This is the link between shoulder and elbow of a hanging six-axis welding arm. Datum: the shoulder axis, in the plane where both joint reducers meet the link.

- Shoulder reducer: output face 134 mm across, eight M10 threads on a 104 mm circle.
- Elbow reducer: axis parallel, 614 mm away, same side, same plane. Face 108 mm across, eight M8 threads on 82 mm.
- Peak torque is 1,960 N m at the shoulder and 1,000 N m at the elbow. Steel rings 4.8 mm thick lie under the screw heads.
- Each reducer has a grease plug at its centre that must stay reachable.
- A bundle of motor leads, 25 mm thick, must pass along the link, protected from spatter. It arrives and leaves on the reducers' side.
- A hose of 38 mm is clipped to the other side.
- The shoulder motor lifts this link, so mass counts.
- 30 a year. Castings come raw; mills take up to 1 m.

A hollow link gives the leads a spatter-proof way and saves mass for the shoulder, so I sand-cast it in A356 round one core, with 7 mm walls.

Near the elbow the shank is about 98 × 62 mm. The peak moment there is about 1,200 N m. As a plain box the section has a modulus of 51,000 mm³ and sees 24 MPa; the rounded corners raise that to about 30 MPa.

Each hub has an 18 mm floor. The reducer centres in a shallow recess on one side. The screws go in from an open pocket on the other, which a cover closes. An 11 mm centre hole leads to the grease plug. Both reducer faces are milled from one side in one clamping, so the two axes stay parallel.

Two 38 mm ports, at 140 and 490 mm, let the leads in and out beside the hubs. Two bosses with M6 threads carry the hose clips. Dimples on the hubs mark the joints' zero.

The part in CadQuery (millimetres):

```python
"""Lower arm."""

from math import copysign, cos, radians, sin
import cadquery as cq

CENTRE = [(0, 0)]


def polar(radius, angle, centre=(0, 0)):
    return (centre[0] + radius * cos(radians(angle)), centre[1] + radius * sin(radians(angle)))


def ring(diameter, count, start=0, centre=(0, 0)):
    """A bolt circle."""
    return [polar(diameter / 2, start + 360 * k / count, centre) for k in range(count)]


CLEAR = {3: 3.4, 4: 4.5, 5: 5.5, 6: 6.6, 8: 9, 10: 11, 12: 13.5, 16: 17.5, 20: 22, 24: 28}  # ISO 273
LOWER_ARM = 614
# x, diameter, pocket, carrier, circle of the output screws, its start angle, their thread
HUBS = (0, 180, 132, 134, 104, 22.5, 10), (LOWER_ARM, 152, 106, 108, 82, 0, 8)
HUB_H, HUB_FLOOR, HUB_PARTING, CAST_WALL = 62, 18, 32, 7
SHANK = [(40, 0, 140, 4, 56), (129, -8, 128, 2, 64), (218, -17, 112, 1, 84), (307, -20, 102, 1, 90), (396, -16, 96, 1, 82), (485, -8, 98, 2, 64), (574, 0, 104, 4, 56)]
HARNESS_CLIPS = [(240, -18), (380, -17)]
CLIP_Z = 92
HARNESS_PORTS, HARNESS_PORT = [(140, -9), (490, -8)], 38
MARK, MARK_DEPTH = 3.5, 1.5


def bore(d, low, high, points=CENTRE):
    """Cylinders between two levels."""
    return cq.Workplane("XY", origin=(0, 0, low)).pushPoints(points).circle(d / 2).extrude(high - low)


PITCH = {3: 0.5, 4: 0.7, 5: 0.8, 6: 1, 8: 1.25, 10: 1.5, 12: 1.75, 16: 2, 20: 2.5, 24: 3}  # ISO 261


def tap_drill(d):
    return round(d - PITCH[d] + 0.01, 1)


def tapped(points, d, top, depth):
    """A blind thread's drill goes three pitches deeper."""
    drill = bore(tap_drill(d), top - depth - 3 * PITCH[d], top, points)
    return bore(d, top - depth, top, points).union(drill)


def cushion(plane, width, below, above, fullness):
    """A cast link's section, widest on the parting line; fullness 2 is an ellipse, 5 nearly square."""
    swell = lambda v: copysign(abs(round(v, 9)) ** (2 / fullness), v)
    points = [(width / 2 * swell(x), (above if y > 0 else below) * swell(y)) for x, y in ring(2, 16, 270)]
    return cq.Workplane(plane).spline(points, periodic=True, makeWire=True).val()


def turned(profile, plane):
    """A body of revolution about the plane's y axis, from (diameter, height) round its half section."""
    points = [(d / 2, h) for d, h in profile]
    return cq.Workplane(plane).polyline(points).close().revolve(360, (0, 0, 0), (0, 1, 0))


def hub_plane(x):
    return cq.Plane.named("YZ", (x, 0, 0))


def hub_cover_screws(pocket, centre=(0, 0)):
    return ring(pocket + 22, 4, 45, centre)


def shank(wall):
    sections = [
        cushion(cq.Plane.named("YZ", (x, y, HUB_PARTING)), w - 2 * wall, HUB_PARTING - low - wall, high - HUB_PARTING - wall, 3.2)
        for x, y, w, low, high in SHANK
    ]
    return cq.Workplane(obj=cq.Solid.makeLoft(sections))


def lower_arm_body():
    body = shank(0)
    for x, d, *_ in HUBS:
        body = body.union(turned(
            [(0, -3), (d - 10, -3), (d - 3, 1), (d, HUB_PARTING), (d - 3, HUB_H - 4), (d - 12, HUB_H + 3), (0, HUB_H + 3)],
            hub_plane(x)))
    for x, y in HARNESS_CLIPS:
        cone = cq.Solid.makeCone(18, 14, CLIP_Z + 2 - 72, cq.Vector(x, y, 72), cq.Vector(0, 0, 1))
        body = body.union(cq.Workplane(obj=cone))
    return body


def lower_arm_room():
    room = shank(CAST_WALL)
    low, high = HUB_FLOOR + 2, HUB_H + 3
    for x, d, pocket, *_ in HUBS:
        room = room.cut(bore(pocket + 8, -5, HUB_FLOOR + 5, [(x, 0)]))
        room = room.union(turned([(0, low), (pocket - 8, low), (pocket - 4, high), (0, high)], hub_plane(x)))
    return room


arm = lower_arm_body().cut(lower_arm_room())

# outer side
for x, d, pocket, *_ in HUBS:
    centre = (x, 0)
    arm = (
        arm
        .cut(bore(d + 2, HUB_H, HUB_H + 400, [centre]))  # cover face
        .cut(bore(pocket, HUB_FLOOR, HUB_FLOOR + 400, [centre]))  # seat of the carrier screws
        .cut(tapped(hub_cover_screws(pocket, centre), 5, HUB_H, 10))
    )
arm = arm.cut(bore(34, CLIP_Z, CLIP_Z + 400, HARNESS_CLIPS))  # clip faces
arm = arm.cut(tapped(HARNESS_CLIPS, 6, CLIP_Z, 21))

# reducer side
for x, d, pocket, carrier, out_circle, out_start, out_m in HUBS:
    centre = (x, 0)
    arm = (
        arm
        .cut(bore(carrier, -400, 0, [centre]))  # carrier pilot
        .cut(bore(CLEAR[out_m], 0, HUB_FLOOR + 3, ring(out_circle, 8, out_start, centre)))
        .cut(bore(CLEAR[10], 0, HUB_FLOOR + 3, [centre]))
    )
arm = arm.cut(bore(HARNESS_PORT, -384, 16, HARNESS_PORTS))  # harness ports

# drilled marks on the hubs' flanks
for s, (x, d, *_) in zip((-1, 1), HUBS):
    flank = cq.Plane(origin=(x, s * (d / 2 - 1), 10), xDir=(1, 0, 0), normal=(0, 0, s))
    arm = arm.cut(turned([(0, -MARK_DEPTH - 0.3 * MARK), (MARK, -MARK_DEPTH), (MARK, 2), (0, 2)], flank))

result = arm
```
